Sitters hook their heels on this member, which ties the two front legs of a chair together 292 mm above the floor. The legs are upright, 40 mm round, with axes 450 mm apart. Each has a flat-bottomed blind hole facing the other leg, 22 mm across, whose floor lies 5 mm beyond the leg's axis. Nothing else enters the legs at this height. Allow for 400 N down at mid-span and for sideways racking of the frame. The chair is used indoors and made 600 times a year.

Heels put 400 N on a clear span of 410 mm, which makes 41 Nm. A 22 mm beech dowel sees 39 MPa from that, against about 105 at breaking. It also matches the holes, so ordinary dowel is cut to length and only its ends are turned.

The hole floors are 460 mm apart, and so are the rung's tips: they bottom and set the spacing of the legs. Each end is turned to 21.9 mm, which leaves 0.1 mm for glue without a weak neck at the leg's face.

The turned length is 27 mm, 2 mm more than the hole's depth, so the full diameter never jams in the mouth. A 3 mm cone blends it into the dowel, and 1 mm chamfers help the tips enter.

The model, in OpenSCAD:

```openscad
// Foot rung.

$fn = 96;

WIDTH = 450;
POST_D = 40;
POST_R = POST_D / 2;
RUNG_D = 22;
BORE_DEPTH = 25;
GLUE_PLAY = 0.1;
TIP_CHAMFER = 1;
SHOULDER_L = 3;
PAST_AXIS = BORE_DEPTH - POST_R;
RUNG_TENON = [RUNG_D - GLUE_PLAY, BORE_DEPTH + 2];  // 2 mm more than the hole's depth, so that the full diameter stays outside
FOOT_RUNG = [WIDTH + 2 * PAST_AXIS, RUNG_TENON[0], RUNG_TENON[1]];

module turned(length, tenon_d, tenon_l) {
    tip = length / 2;
    root = length / 2 - tenon_l;
    r = tenon_d / 2;
    half = [
        [0, tip],
        [r - TIP_CHAMFER, tip],
        [r, tip - TIP_CHAMFER],
        [r, root],
        [RUNG_D / 2, root - SHOULDER_L]
    ];
    rotate([0, 90, 0])
        rotate_extrude()
            polygon(concat(half, [for (i = [len(half) - 1 : -1 : 0]) [half[i][0], -half[i][1]]]));
}

turned(FOOT_RUNG[0], FOOT_RUNG[1], FOOT_RUNG[2]);
```
